- Seals a thin steel capillary, 0.79 mm outside, into a port made for 1/16 in tube, at 340 bar.
- Datum: the port's floor, on which the capillary's end stands. The pilot is 1.65 mm in diameter up to 2.8 mm. A cone of 40° included angle then opens to 3.0 mm at 4.65 mm, followed by a thread with a 4.1 mm core.
- A nut pushes from behind. Its flat tip has a 1.7 mm bore and 3.8 mm outside, and stands about 6.3 mm above the floor when tight.
- Nut torque 0.6 N m, at most 1 N m, or about 1.04 kN of push.
- Empty space round the capillary would hold old sample, so little may remain.
- It must slide on by hand, then grip for good.
- Water, alcohols, acetonitrile. Two per valve: 6,000 a year.

The ferrule has to bridge from a 0.79 mm capillary to a 1.65 mm pilot, and grip before it bottoms. It is turned from 316 stainless, which the liquid may touch.

- Its cone has 30° against the port's 40°, so it touches first at the small end. There the push is concentrated and closes the metal onto the capillary.
- A 1.62 mm nose, 2.2 mm long, fills most of the pilot.
- From first touch the nose has 0.5 mm to the floor. Tightened by 0.15 mm, it still has 0.35 mm, so it can be tightened again.
- The bore is 0.85 mm, which slides on freely. A 1.5 mm countersink at the back leads the capillary in.
- The back is 3.4 mm across. The nut bears on 6.8 mm² of it: 1,040 / 6.8 = about 150 MPa at the highest torque, below the yield stress of 316.

The model, in build123d:

```python
"""Ferrule. Sharper than the port's cone, it seals at the cone's small end; its nose fills the 1/16 in pilot.

z = 0 is its back, where the nut bears, 6.3 mm above the port's floor when tight; the nose points to -z.
"""

from math import radians, tan
from build123d import *

PILOT_D = 1.65
PILOT_END = 2.8
FERRULE_D, FERRULE_NOSE_D, FERRULE_ANGLE, FERRULE_BORE, FERRULE_MOUTH = 3.4, 1.62, 30, 0.85, 1.5
SWAGE, NOSE_GAP = 0.15, 0.35  # its travel past touch, as drawn, and the room left to the floor, so that it grips before its nose bottoms
NUT_TIP = 6.3
FERRULE_L = NUT_TIP - NOSE_GAP


def section(*points):
    """Half of a round piece, as (radius, z)."""
    with BuildSketch(Plane.XZ) as half:
        Polygon(*points, align=None)
    return half.sketch


FERRULE_CONE = [(d / 2, PILOT_END - SWAGE - NUT_TIP + (d - PILOT_D) / 2 / tan(radians(FERRULE_ANGLE / 2))) for d in (FERRULE_D, FERRULE_NOSE_D)]

# The bore is drawn as it slides onto the capillary; the swage closes it there
with BuildPart() as ferrule:
    revolve(section((0, 0), (FERRULE_D / 2, 0), *FERRULE_CONE, (FERRULE_NOSE_D / 2, -FERRULE_L), (0, -FERRULE_L)), Axis.Z)
    CounterSinkHole(FERRULE_BORE / 2, FERRULE_MOUTH / 2, counter_sink_angle=90)

result = ferrule.part
```
